Design the lower plate of a multirotor's centre frame. It is bonded to the flat belly of a plastic shell (flat to 142 mm radius) and takes all loads that the plastic can't. Datum: belly centre, nose at -y, in mm.

M4 screws from below pass through to:
- six arm shoes, at radii 110 and 130, every 60 degrees from +x
- four posts at (±60, ±57)

Items fixed from below, with no access above:
- landing gear, M4 at (±68, ±75) and (±88, ±75)
- fuel cell mounts, M4 at (±126, ±42)
- payload hangers, M4 at (±42, -120) and (±40, -58)

A circuit board stands on six pressed-in M3 standoffs at radius 63, every 60 degrees from 15. Cable grommets, 15 mm over their flanges, sit in the belly at (112, 57), (96, 57), (0, -98) and (30, 112).

Each shoe pulls outward with up to 655 N. Forty a year.

Every interface lies in one plane, so a flat laser-cut sheet does the job without any tool. I use 5052-H32, 2 mm thick and 280 mm across, just inside the belly's flat. It stays bare, because it is glued over its whole face.

The shoes load it hardest. Two screws share 655 N, so each hole bears 328 N on 4 x 2 mm, or 41 MPa. Between shoes the ring carries about the same 655 N; at its narrowest, across the front window, 44 x 2 mm remain, which gives some 7 MPa on average. That leaves room to take metal out: a 96 mm hole in the middle, and two windows and a slot that also clear the grommets' flanges.

Shoes and posts get 4.5 mm clearance holes. The sixteen points with no access from above get 5.4 mm holes for clinch nuts, and the board's standoffs press into 4.2 mm holes.

The four clinch nuts for the fuel cell set the plate's size. Their centres lie 132.8 mm from its middle, and an M4 clinch nut needs 6.9 mm from its centre to the rim, or the rim bulges and the nut may turn. A plate 278 mm across would leave only 6.2 mm; 280 mm gives 7.2 mm and still lies inside the belly's flat.

CAD program (CadQuery, mm):

```python
"""Doubler. The centre frame's lower plate."""

import math
import cadquery as cq


def sin(a):
    return math.sin(math.radians(a))


def cos(a):
    return math.cos(math.radians(a))


def polar(r, a):
    return r * cos(a), r * sin(a)


def both_sides(*spots):
    return [(side * x, y) for side in (1, -1) for x, y in spots]


def corners(x, y):
    return both_sides((x, y), (x, -y))


CLEAR = {2: 2.4, 2.5: 2.9, 3: 3.4, 4: 4.5}  # clearance holes, ISO 273
ARMS = 6
BEARINGS = range(0, 360, 360 // ARMS)
DOUBLER_R, DOUBLER_T = 140, 2  # leaves the fuel cell's clinch nuts 7.2 to the rim; they need 6.9
STRAP_Y = 57
SADDLE_SCREW_X = 60
POSTS = corners(SADDLE_SCREW_X, STRAP_Y)
SHOE_R = 120
SHOE_SCREW_X = 10
SHOE_SCREWS = [polar(SHOE_R + u, a) for a in BEARINGS for u in (SHOE_SCREW_X, -SHOE_SCREW_X)]
GROMMETS, GROMMET_D = [(112, 57), (96, 57), (0, -98), (30, 112)], 12  # the stack's two leads pass side by side
BOARD_HOLES = [polar(63, a + 15) for a in BEARINGS]
LEG_Y = 75
BEAM_SCREWS = (68, 88)
MOUNTS = corners(126, 42)
HANGERS = both_sides((42, -120), (40, -58))
LEG_SCREWS = [spot for x in BEAM_SCREWS for spot in corners(x, LEG_Y)]
CLINCHED = LEG_SCREWS + MOUNTS + HANGERS

result = cq.Workplane("XY").circle(DOUBLER_R).circle(48).extrude(DOUBLER_T)

for spot, size in (((0, 104), (80, 40)), ((0, -100), (48, 48))):
    window = cq.Workplane("XY").center(*spot).rect(*size).extrude(DOUBLER_T).edges("|Z").fillet(14)
    result = result.cut(window)

(x1, y1), (x2, y2) = GROMMETS[:2]
slot = (
    cq.Workplane("XY")
    .center((x1 + x2) / 2, (y1 + y2) / 2)
    .slot2D(math.dist(*GROMMETS[:2]) + GROMMET_D + 4, GROMMET_D + 4)
    .extrude(DOUBLER_T)
)
result = result.cut(slot)

for spots, d in ((POSTS + SHOE_SCREWS, CLEAR[4]), (CLINCHED, 5.4), (BOARD_HOLES, 4.2)):
    result = result.faces(">Z").workplane(origin=(0, 0, 0)).pushPoints(spots).hole(d)
```
